- Output of a toy robot's lift: turns 86° and moves a coupler.
- Datum: outer face of the gear case, on the crank's axis; plus is outward.
- Case wall: bore 10.2, from -1.5 to 0.
- Gear: free on this part with a 6.4 bore, from -7.7 to -2.1. A 30 N spring round this part, 7.0 inside, from -28 to -7.7, pushes it outward. Its outer face has six radial grooves, 0.7 deep, 0.8 wide at the bottom, 50° flanks; they drive this part and slip in overload.
- Spring seat: hexagonal socket, 4.9 across flats, from -28 to -29.5, held by a 2.3 screw. Its 7 mm journal, from -29.5 to -35, turns in a 7.2 bore at the case's far end and is this part's inner bearing.
- Coupler: from +5.6 to +8.3, on a 2 mm steel pin held in this part, 15 from the axis.
- Stops: two blocks on the case, 3.5 high, at radii 6.3 to 9.8, opposite the pin. Their faces lie 2.2 off radial lines 86° apart.
- Load: 0.35 N m driving, 0.9 N m against a stop.
- 100,000 a year.

Web, hub, clutch ridges and spindle are one acetal moulding, so no joint has to carry the torque. The ridges sit on the hub's face, right behind the web. The long 6.2 mm spindle therefore carries mainly the spring's pull and bearing loads.

A tail 4.4 mm wide reaches 9.8 mm back to meet the stops. At 0.9 N m it sees 112 N at 8 mm radius. At its root that bends a section of 5 x 4.4 mm to about 20 MPa, well within acetal's strength.

The web is 5 mm thick and tapers toward the pin. The pin is pressed into a 1.97 mm bore. A pocket in the web leaves walls of about 2 mm round it, and a core of 3.6 mm, narrowing down the spindle, leaves 1.4 to 1.5 mm there; beyond it, the screw's pilot leaves up to 2.1 mm. The tail stays solid, 4.4 mm thick, so it cools last and may hold a void in its middle, where bending stresses it least.

The spindle ends in a 4.8 mm hexagon with a 1.8 mm pilot, for the spring seat and its screw.

CAD program (CadQuery, mm):

```python
"""Crank. Web, hub, ratchet and spindle in one. The crank pin lies on +x, the tail on -x. The gear case's outer face is at z = 15, and +z is outward."""

from math import radians, sqrt, tan
import cadquery as cq

DRAFT = 0.8
PILOT = 1.8
TIGHT = 1.97
LEAD_IN = 0.3
CRANK = 15
SPINDLE_D, SPINDLE_END, SPINDLE_PILOT, SPINDLE_HEX, HUB_D, CLUTCH_Z, CLUTCH_SPRING = 6.2, -14.5, -7, 4.8, 10, 12.9, (-13, 7.3)
TAIL_W = 4.4
STOP_R = (6.3, 9.8)
CRANK_X = (15.3, 20.3)


def ratchet():
    """Six ridges on the face of the crank's hub. With flanks of 50 degrees and 30 N from the spring they slip at 0.3 to 0.35 N m."""
    high, top = 0.7, 0.4
    foot = top + (high + 0.2) / tan(radians(50))
    start, end = SPINDLE_D / 2 - 0.4, HUB_D / 2 - 0.2
    ridge = (
        cq.Workplane("YZ")
        .workplane(offset=start)
        .polyline([(-foot, CLUTCH_Z + 0.2), (-top, CLUTCH_Z - high), (top, CLUTCH_Z - high), (foot, CLUTCH_Z + 0.2)])
        .close()
        .extrude(end - start)
    )
    return [ridge.rotate((0, 0, 0), (0, 0, 1), 60 * k) for k in range(6)]


CRANK_TAIL = STOP_R[1]

# Web
side = [(-CRANK_TAIL, TAIL_W / 2), (-5.2, TAIL_W / 2), (-3, 5.6), (CRANK + 2.9, 2.8)]
outline = [(x, -y) for x, y in side] + side[::-1]
web = (
    cq.Sketch()
    .polygon(outline + outline[:1])
    .vertices(">>X[1]").fillet(0.6).reset()
    .vertices("<X").fillet(1).reset()
    .vertices(">X").fillet(2.5).reset()
    .vertices(">Y or <Y").fillet(3).reset()
)
crank = cq.Workplane("XY", origin=(0, 0, CRANK_X[0])).placeSketch(web).extrude(CRANK_X[1] - CRANK_X[0], taper=DRAFT)

# Hub and spindle
hex_z = CLUTCH_SPRING[0] + 0.3
spindle = (
    cq.Workplane("XZ")
    .polyline([
        (0, CRANK_X[0]),
        (HUB_D / 2, CRANK_X[0]),
        (HUB_D / 2, CLUTCH_Z),
        (SPINDLE_D / 2, CLUTCH_Z),
        (SPINDLE_D / 2, 7),
        (SPINDLE_D / 2 - (7 - hex_z) * tan(radians(0.6)), hex_z),
        (0, hex_z),
    ])
    .close()
    .revolve(360, (0, 0), (0, 1))
)
spindle_hex = (
    cq.Workplane("XY", origin=(0, 0, SPINDLE_END))
    .polygon(6, 2 * SPINDLE_HEX / sqrt(3))
    .extrude(hex_z - SPINDLE_END)
)
crank = crank.union(spindle).union(spindle_hex)
for ridge in ratchet():
    crank = crank.union(ridge)

# Pocket, cored spindle and crank pin hole
recess = (
    cq.Sketch()
    .polygon([(4.6, -2.3), (CRANK - 2.6, -1.6), (CRANK - 2.6, 1.6), (4.6, 2.3), (4.6, -2.3)])
    .vertices().fillet(0.6).reset()
)
outer = cq.Workplane("XY", origin=(0, 0, CRANK_X[1]))
inner = cq.Workplane("XY", origin=(0, 0, SPINDLE_END))
crank = crank.copyWorkplane(outer).placeSketch(recess).cutBlind(CRANK_X[0] + 2 - CRANK_X[1], taper=DRAFT)
crank = crank.copyWorkplane(outer).circle(3.6 / 2).cutBlind(SPINDLE_PILOT - CRANK_X[1], taper=DRAFT)
crank = crank.copyWorkplane(inner).circle(PILOT / 2).cutBlind(SPINDLE_PILOT + 0.1 - SPINDLE_END, taper=0.6)
crank = crank.copyWorkplane(outer).pushPoints([(CRANK, 0)]).cskHole(TIGHT, TIGHT + 2 * LEAD_IN, 90)

result = crank
```
